- Three of these hold the dead end of an 8 mm wire rope on a hoist drum; each crane has two drums, so 480 are needed a year.
- Drum: 234 mm across, with an M8 thread for each clamp, 25° apart.
- The rope lies in a ring groove whose middle is 13 mm along the drum from the thread. It stands 4.5 mm above the drum's surface.
- Pull: 5 kN on the rope of the drum that closes the grab, with 2 turns left on the drum beyond the clamps. At a friction of 0.1 about 1.4 kN reaches the three clamps. The lifting drum's rope pulls up to 8.1 kN, but at least 4 turns stay on that drum, so less than 0.7 kN reaches its clamps.
- Room: a casing of 154 mm inner radius surrounds the drum, and the bolt head must fit under it too.

A stepped block under one bolt is enough. The heel stands on the drum and the toe presses the rope. The toe is 3 mm above the heel, so it squeezes the rope by 1.5 mm before the heel seats.

The bolt sits 9 mm from the heel's back edge and the rope 22 mm, so 10 kN in the bolt puts 10 × 9/22 = 4.1 kN on the rope. With a friction of 0.1 on both sides, three clamps hold 2.45 kN, about 1.7 times the 1.4 kN that arrives.

The piece is 25 × 16 mm S235 flat bar sawn to 27 mm, with one milled step and a 9 mm hole. With its bolt head it reaches a radius of about 138 mm, well inside the casing.

The model, in build123d:

```python
"""Rope clamp. Its heel stands on the drum (y = 0) and its toe squeezes the first turn of rope by 1.5"""

import math
from build123d import *

Y = Vector(0, 1, 0)
CLAMP_STEP = 3


def sin(a): return math.sin(math.radians(a))


def cos(a): return math.cos(math.radians(a))


def polar(r, a): return (r * cos(a), r * sin(a))


def outline(*lobes):
    """Sketch of a plate, anticlockwise: straight edges through corners (x, y) and round lobes (x, y, radius)."""
    lobes = [(Vector(*p[:2]), p[2] if len(p) > 2 else 0) for p in lobes]
    pairs = list(zip(lobes, lobes[1:] + lobes[:1]))
    normals = [math.degrees(math.atan2((b - a).Y, (b - a).X) - math.acos((r - s) / (b - a).length)) for (a, r), (b, s) in pairs]
    with BuildSketch() as sketch:
        with BuildLine():
            for ((a, r), (b, s)), now, then in zip(pairs, normals, normals[1:] + normals[:1]):
                Line(a + polar(r, now), b + polar(s, now))
                if s:
                    CenterArc(b, s, now, (then - now) % 360)
        make_face()
    return sketch.sketch


def spot_on(origin, normal, d):
    """Sketch of one round hole or boss, square to normal."""
    with BuildSketch(Plane(origin, z_dir=normal)) as sketch:
        Circle(d / 2)
    return sketch.sketch


CLAMP_W, CLAMP_H = 25, 16

with BuildPart() as part:
    extrude(outline((-9, 0), (7, 0), (7, CLAMP_STEP), (18, CLAMP_STEP), (18, CLAMP_H), (-9, CLAMP_H)), CLAMP_W)
    extrude(spot_on((0, 0, CLAMP_W / 2), Y, 9), CLAMP_H, mode=Mode.SUBTRACT)

result = part.part
```
